- Upright carrier for four circuit boards in a narrow hull, wired on the bench and slid in from astern.
- Datum: hull axes, x aft, y starboard, z up.
- Boards, the same on both sides: 88 × 66 mm centred at x 263, and 50 × 66 mm at x 335, all at z 43. M3 holes lie 4 mm in from the corners; standoffs on one side screw into those on the other.
- Hull guides: a slot 2.5 mm wide at y 0, x 215.5 to 365, from z 1 to z 87.4.
- Fixing: one M3 insert facing aft at x 364, y 13, z 0. The deck round it is 8 mm thick.
- Ribbon cables cross from side to side at x 263 and 297, under the boards; a spare way is wanted at x 335.
- Cable looms run along the top edge and need tying.
- It sits high in the robot, so weight matters.
- Dry; 30 a year.

The guides leave 2.5 mm, so a single 2 mm sheet stands in them with 0.25 mm a side. I laser-cut it from 5052 aluminium and bend one tab.

The web runs from x 216 and from z 1 to z 87, held by the guides at top and bottom. Its top front corner is cut back by 3 mm, which helps it find the slots. At the aft end a tab turns to starboard and drops to z −4, where one M3 screw fixes it. The guides hold it sideways, so one is enough.

Eight 3.4 mm holes serve both sides, because each starboard standoff's stud passes through the sheet into its partner.

Behind the boards I cut windows of 64 × 42 and 26 × 42 mm. They save about 20 g high up. Of three slots, 20 × 5 mm at z 7, two pass the ribbons and one is spare, and four holes along z 78.5 take the lacing for the looms.

The part in CadQuery (millimetres):

```python
"""Board frame."""

import math

import cadquery as cq

DECK_T = 8
SHEET_T, BEND_R, TRAY_START, TRAY_END, FRAME_SLOTS = 2, 2, 216, 364, (263, 297, 335)
FRAME_LOW, FRAME_TOP, FRAME_TAB, FRAME_SCREW_Y, FRAME_TIES = 1, 87, (5, 17, 20), 13, ((249, 284, 319, 354), 78.5)
BOARD_H = 66
BOARD_Z = 43
BOARD_EDGE = 4
BOARDS = {"Control board": (263, 88, -1), "Power board": (335, 50, -1), "Sense board": (263, 88, 1), "Motor board": (335, 50, 1)}  # middle x, length, side
CORNERS = ((-1, 1), (1, 1), (-1, -1), (1, -1))


def board_holes(length):
    return [(u * (length / 2 - BOARD_EDGE), v * (BOARD_H / 2 - BOARD_EDGE)) for u, v in CORNERS]


POSTS = [(x + u, BOARD_Z + v) for x, length, side in BOARDS.values() if side < 0 for u, v in board_holes(length)]


def bend_section(plane):
    """A quarter ring: the section of a bend of the sheet."""
    outer, c = BEND_R + SHEET_T, math.sqrt(0.5)
    return (
        plane.moveTo(0, -outer)
        .threePointArc((outer * c, -outer * c), (outer, 0))
        .lineTo(BEND_R, 0)
        .threePointArc((BEND_R * c, -BEND_R * c), (0, -BEND_R))
        .close()
    )


web_end, flat = TRAY_END - BEND_R, SHEET_T / 2 + BEND_R
low, high, reach = FRAME_TAB

sheet = (
    cq.Workplane("XZ")
    .polyline([(TRAY_START, FRAME_LOW), (web_end, FRAME_LOW), (web_end, FRAME_TOP), (TRAY_START + 3, FRAME_TOP), (TRAY_START, FRAME_TOP - 3)])
    .close()
    .pushPoints(POSTS)
    .circle(1.7)
    .pushPoints([(x, 7) for x in FRAME_SLOTS])  # for the ribbons between the boards
    .slot2D(20, 5)
    .pushPoints([(x, FRAME_TIES[1]) for x in FRAME_TIES[0]])  # to lace the looms to
    .circle(1.7)
    .extrude(SHEET_T / 2, both=True)
)
for x, length, side in BOARDS.values():
    if side < 0:
        window = cq.Workplane("XY").box(length - 24, 2 * SHEET_T, BOARD_H - 24).edges("|Y").fillet(5)
        sheet = sheet.cut(window.translate((x, 0, BOARD_Z)))

bend = bend_section(cq.Workplane("XY", origin=(web_end, flat, low))).extrude(high - low)
tab = (
    cq.Workplane("YZ", origin=(TRAY_END, 0, 0))
    .polyline([(flat, low), (flat + 4, low), (flat + 4, -DECK_T / 2), (reach, -DECK_T / 2), (reach, high), (flat, high)])
    .close()
    .moveTo(FRAME_SCREW_Y, 0)
    .circle(1.8)
    .extrude(SHEET_T)
)

result = sheet.union(bend).union(tab)
```
